Every gear reducer leaves the line with its type, ratio and serial number, which are marked on a separate plate after the final test. The place for it is a flat cast pad on the end of the housing, 45 mm wide and 29 mm high, between painted frames that stand 8 mm proud of it. The surface can reach about 90 °C and is wiped with oily rags, fingers pass over the edges during installation, and 20,000 plates a year are wanted, supplied blank.

The plate carries no load; it only has to stay legible, lie flat and fit the pad. Soft aluminium 1050 takes a punched or engraved mark easily, does not rust, and is unharmed by oil or 90 °C.

I make it 36 × 28 mm. That uses nearly the full 29 mm height of the pad for text and leaves 4.5 mm at each side for placing it by hand. At 0.5 mm thick it is stiff enough to handle and lies well below the frames, which shield it from knocks.

The corners are rounded to 1 mm so that they neither catch a rag nor start to lift. There are no holes: the plate is glued, so the housing wall behind it stays whole and cannot leak there. One press stroke blanks each plate from strip.

The part in OpenSCAD (millimetres):

```openscad
// Nameplate.

$fn = 96;

plate = [36, 28];
plate_t = 0.5;
plate_r = 1;

linear_extrude(plate_t)
    offset(r = plate_r)
        square([plate.x - 2 * plate_r, plate.y - 2 * plate_r], center = true);
```
